Where two 156 mm barrels of a robot's shoulder meet at right angles, the outer corner is open for assembly. The cover closes it and completes the rounded corner. It also carries the status light.

The seam lies at 45 degrees to both barrels and is an oval of about 213 × 156. Its centre at the cover's underside is zero; x runs along the oval, z outward. The barrels' axes cross 3.8 mm below zero.

- Five M4 threads in the casting, square to the seam: (97, 0), (61, ±53), (−78, ±42). Button heads are 7.6 across.
- A foam gasket lies under the edge and must end 0.8 mm thick.
- Light board: 56 × 36, outer face at z = 64, screws at (0, ±14).
- Lens: a round-ended bar along x, 97.6 × 9.6 at z = 45, opening 3 degrees a side outward, flush with the skin.

People may bump into it. It is washed down and sits over 200 V wiring. 300 a year.

A domed shell over live wiring suits a flame-rated plastic that takes knocks, so I mould it in PC-ABS V0. The mould parts at the flat seam and opens square to it. Every wall, boss and hole therefore follows that one direction, with a degree of draft or more on all but the small screw and bush holes.

The shell is 2.5 mm thick, growing to 2.8 along the middle of the rounded corner. At each screw a 12.5 mm boss runs from the skin down to the seam. An 8.4 mm recess inside it lets the head sink to a 2.5 mm floor. The plastic should not carry the screw's load for years, so each floor has a 6 mm hole for a metal bush. The bush also sets the gasket at 0.8 mm.

The lens window is 98 × 10 at z = 45 and opens 3 degrees a side, which leaves 0.2 mm round the lens for adhesive. Two posts, 6 mm at their ends, hang from the dome to z = 64, with tapering holes for the board's self-tapping screws.

CAD program (FreeCAD, mm):

```python
"""Shoulder cover."""

import math
import FreeCAD as App
import Part
from FreeCAD import Vector

COVER_WALL = 2.5
COVER_FLOOR = 2.5
COVER_BOSS = 12.5
COVER_RECESS = 8.4
MOULD_DRAFT = 1
GASKET_FITTED = 0.8
LIMITER_D = 6
LENS_LENGTH = 100
LENS_W = 12
LAMP_Z = 64
LAMP_POST = 14

# The shoulder: limb along x and barrel along y, of one radius and length
RADIUS = 78
LENGTH = 160
FULLNESS = 3
BLEND = 20
TILT = 45
LIFT = 3
SCREWS = [(97, 0), (61, 53), (61, -53), (-78, 42), (-78, -42)]

X, Y, Z = Vector(1, 0, 0), Vector(0, 1, 0), Vector(0, 0, 1)


def polar(r, degrees):
    return r * math.cos(math.radians(degrees)), r * math.sin(math.radians(degrees))


def slope(degrees):
    return math.tan(math.radians(degrees))


def above_skin(x, y, z):
    """How far a point lies outside the link. The blend is full in the inner corner and fades toward the crown."""
    n = FULLNESS
    from_limb = math.hypot((max(-x, 0) ** n + abs(y) ** n) ** (1 / n), z)
    from_barrel = math.hypot((abs(x) ** n + max(-y, 0) ** n) ** (1 / n), z)
    limb = from_limb - RADIUS
    barrel = from_barrel - RADIUS
    if x <= 0 or y <= 0:
        return min(limb, barrel)
    width = 1.2 * BLEND * x * y / (from_limb * from_barrel)
    return min(limb, barrel) - max(width - abs(limb - barrel), 0) ** 2 / (4 * width)


def skin_line(origin, outward, depth=0, count=32):
    """Points round the link where a plane through outward and z cuts it, at a depth under the skin."""
    points = []
    for k in range(count):
        along, across = polar(1, 360 * k / count)
        ray = outward * along + Z * across
        reach, step = 0, 4
        while step > 1e-5:
            p = origin + ray * (reach + step)
            if above_skin(p.x, p.y, p.z) < -depth:
                reach += step
            else:
                step /= 2
        points.append(origin + ray * reach)
    return points


FAN_SECTIONS, FAN_PIVOT, SECTION_STEP = 26, 30, 20


def eased(a, b):
    """Stations between a and b, closer together toward both."""
    steps = math.ceil(abs(b - a) / SECTION_STEP) + 2
    return [a + (b - a) * (1 - math.cos(math.pi * k / steps)) / 2 for k in range(1, steps)]


def section_planes():
    """Section planes from the barrel's end round the corner to the limb's end, as (origin, outward).
    In the corner they fan out from a pivot in front of the blend."""
    pivot = RADIUS + FAN_PIVOT
    planes = [(Vector(0, y, 0), -X) for y in (LENGTH, *eased(LENGTH, pivot))]
    for angle in (90 * k / FAN_SECTIONS for k in range(FAN_SECTIONS + 1)):
        cos, sin = polar(1, angle)
        if angle <= 45:
            origin = Vector(0, pivot * (1 - slope(angle)), 0)
        else:
            origin = Vector(pivot * (1 - slope(90 - angle)), 0, 0)
        planes.append((origin, Vector(-cos, -sin, 0)))
    return planes + [(Vector(x, 0, 0), -Y) for x in (*eased(pivot, LENGTH), LENGTH)]


def half_section(origin, outward, depth):
    """A section from the plane of the barrels' axes over the crown and back to that plane."""
    points = skin_line(origin, outward, depth)
    half = len(points) // 2
    start, end = [(points[k + 1] - points[k - 1]) * (2 / 3) - (points[k + 2] - points[k - 2]) * (1 / 12)
                  for k in (0, half)]
    # Cubic spline through the points at unit steps, with these end derivatives; its poles are found by iteration
    poles = [points[0], points[0] + start * (1 / 3), *points[1:half], points[half] - end * (1 / 3), points[half]]
    for _ in range(40):
        for i in range(1, half):
            before = 1 / 4 if i == 1 else 1 / 6
            after = 1 / 4 if i == half - 1 else 1 / 6
            poles[i + 1] = (points[i] - poles[i] * before - poles[i + 2] * after) * (1 / (1 - before - after))
    curve = Part.BSplineCurve()
    curve.buildFromPolesMultsKnots(poles, [4] + [1] * (half - 1) + [4], [float(k) for k in range(half + 1)], False, 3)
    return Part.Wire([curve.toShape()])


def skin(depth=0):
    """The link's outer body, or the room at a depth under it: one loft, mirrored about the plane of the barrels' axes."""
    sections = [half_section(origin, outward, depth) for origin, outward in section_planes()]
    upper = Part.makeLoft(sections, False, False, False, 8).Faces[0]
    ends = [Part.Face(Part.Wire([end.Edges[0], end.Edges[0].mirror(Vector(), Z)])) for end in (sections[0], sections[-1])]
    body = Part.makeCompound([upper, upper.mirror(Vector(), Z), *ends])
    body.sewShape()
    return Part.makeSolid(body.Shells[0])


def cover_seat(above=0):
    """The frame of a cover's seat: z out of the link, x toward the limb."""
    cos, sin = polar(1, TILT)
    out = Vector(-sin, -cos, 0)
    return App.Placement(out * (LIFT + above), App.Rotation(Vector(cos, -sin, 0), Z, out, "ZXY"))


def dome(depth=0, below=0):
    """What stands above a cover's gasket, in the cover's frame."""
    body = skin(depth).transformed(cover_seat(GASKET_FITTED).inverse().toMatrix())
    return body.common(Part.makeCylinder(150, 100, Vector(0, 0, -below)))


def flared(d, z0, z1, at):
    """A round boss or pin that widens upward by the mould's draft."""
    return Part.makeCone(d / 2, d / 2 + (z1 - z0) * slope(MOULD_DRAFT), z1 - z0, Vector(*at, z0))


def slot(length, width, z):
    r, c = width / 2, (length - width) / 2
    a, b = Vector(-c, -r, z), Vector(c, -r, z)
    d, e = Vector(c, r, z), Vector(-c, r, z)
    return Part.Wire([
        Part.LineSegment(a, b).toShape(),
        Part.Arc(b, Vector(c + r, 0, z), d).toShape(),
        Part.LineSegment(d, e).toShape(),
        Part.Arc(e, Vector(-c - r, 0, z), a).toShape(),
    ])


LAMP_SCREWS = [(0, LAMP_POST), (0, -LAMP_POST)]


def lens_window():
    z0, z1 = 45, 95
    wider = 2 * (z1 - z0) * slope(3 * MOULD_DRAFT)
    length, width = LENS_LENGTH - 2, LENS_W - 2
    return Part.makeLoft([slot(length, width, z0), slot(length + wider, width + wider, z1)], True, True)


def cover_recesses():
    pins = []
    for at in SCREWS:
        pins.append(flared(COVER_RECESS, COVER_FLOOR, 90, at))
        pins.append(Part.makeCylinder(LIMITER_D / 2, COVER_FLOOR + 2, Vector(*at, -1)))
    return pins + [lens_window()]


def cover_bosses():
    bosses = [flared(COVER_BOSS, -2, 90, at) for at in SCREWS]
    for at in LAMP_SCREWS:
        pilot = Part.makeCone(2.3 / 2, 2 / 2, 17, Vector(*at, LAMP_Z))
        bosses.append(flared(6, LAMP_Z, 90, at).cut(pilot))
    return bosses


cover_outside = dome().cut(cover_recesses())
cover_room = dome(COVER_WALL, 1).cut(cover_bosses())

result = cover_outside.cut(cover_room)
Part.show(result)
```
